The 304L barrel of a drilling spindle, 61.91 mm across, has cross drillings for air at 0.6 MPa and for treated cooling water, and each leaves an unwanted hole in the outer wall that this part must close for good. Measured from the crown of the finished outer surface, the hole is 5 mm in diameter and 7.1 mm deep, down to a flat shoulder round a 3.8 mm drilling. A saddle later clamps the barrel, so nothing may stand proud of its curve; the barrel can be heated before its final grinding, and 9,000 of these parts are needed a year.

Pressure pushes outward with only 0.6 × π/4 × 5² = 12 N, so tightness decides, not strength. I braze a plain turned pin in with nickel filler, which needs no thread or sealant and stands up to the water.

- **Diameter 4.96 mm:** this leaves 0.02 mm all round for the filler. The pin is 304L like the barrel, so the gap stays the same in the furnace.
- **Length 7 mm:** the pin stands on the shoulder and ends 0.1 mm below the crown. The barrel's curve falls by 2.48² / (2 × 30.96) = 0.099 mm at the pin's edge, so a flat end any higher would stand proud.
- **Inner end:** a 0.3 mm chamfer starts it in the hole.

The joint has π × 4.96 × 6.7 = 104 mm² of area beyond the chamfer, so it bears about 0.1 MPa.

The model, in build123d:

```python
"""Passage plug. Its inner end, on the hole's shoulder, is at z = 0, and z points out of the barrel."""

from build123d import *

FIT = 0.04  # room for the filler, taken off the pin's diameter
EDGE = 0.3
PLUG_D = 5
PLUG_L = 7


def boss(d, z0, z1, mode=Mode.ADD):
    with Locations((0, 0, (z0 + z1) / 2)):
        Cylinder(d / 2, abs(z1 - z0), mode=mode)


def rim(d, *heights):
    """The round edges of that diameter about the axis, at those heights."""
    return [e for e in edges().filter_by(GeomType.CIRCLE) for z in heights
            if abs(2 * e.radius - d) < 1e-3 and (e.arc_center - Vector(0, 0, z)).length < 1e-3]


with BuildPart() as plug:
    boss(PLUG_D - FIT, 0, PLUG_L)
    chamfer(rim(PLUG_D - FIT, 0), EDGE)

result = plug.part
```
